A padded rest for loose motorcycle parts stands on the deck lid of an assembly cart, and this is the piece that joins it to the lid. Taking the rest's vertical axis as datum, a square steel tube, 100 mm outside and 94 mm inside, stands on top for good and is closed by another plate above. That upper plate measures 185 x 260 mm and carries up to 250 N anywhere, out to its edges. The lid is 3 mm aluminium with room for press-in M5 nuts, and the screws must go in from straight above, outside the tube, each through a 10 mm hole that the upper plate has over it. Indoor use, 60 a year.

The load can sit right at the edge of the upper plate. I make the foot the same 185 x 260 mm, so a vertical load always falls inside it and never tries to pull the screws out of the thin lid.

It is laser-cut from 5 mm S235, which welds readily to the tube. Four 5.5 mm holes for M5 screws lie at 160 x 195 mm. That puts them 30 mm and 47.5 mm outside the tube's faces, where a driver comes straight down past it through the upper plate's holes. The 8.5 mm head of an M5 cap screw passes these too.

A 60 mm hole in the middle lies inside the tube's 94 mm opening. It vents the tube, which would otherwise be sealed by the welds at both ends.

CAD program (build123d, mm):

```python
"""Pad foot."""

from build123d import *

PAD = (185, 260)
PAD_FOOT_T = 5
PAD_SCREWS = (160, 195)
METRIC = {3: (0.5, 3.4, 5.5, 3, 2.5), 4: (0.7, 4.5, 7, 4, 3), 5: (0.8, 5.5, 8.5, 5, 4), 6: (1, 6.6, 10, 6, 5), 8: (1.25, 9, 13, 8, 6), 10: (1.5, 11, 16, 10, 8), 12: (1.75, 13.5, 18, 12, 10), 16: (2, 17.5, 24, 16, 14)}


def square(x, y):
    """The four corners of a pattern x by y."""
    return [(a * x / 2, b * y / 2) for a in (-1, 1) for b in (-1, 1)]


def clear(d):
    """Radius of the clearance hole for a screw."""
    return METRIC[d][1] / 2


with BuildPart() as foot:
    with BuildSketch():
        RectangleRounded(*PAD, 5)
        Circle(30, mode=Mode.SUBTRACT)  # vents the post
        with Locations(*square(*PAD_SCREWS)):
            Circle(clear(5), mode=Mode.SUBTRACT)
    extrude(amount=PAD_FOOT_T)

result = foot.part
```
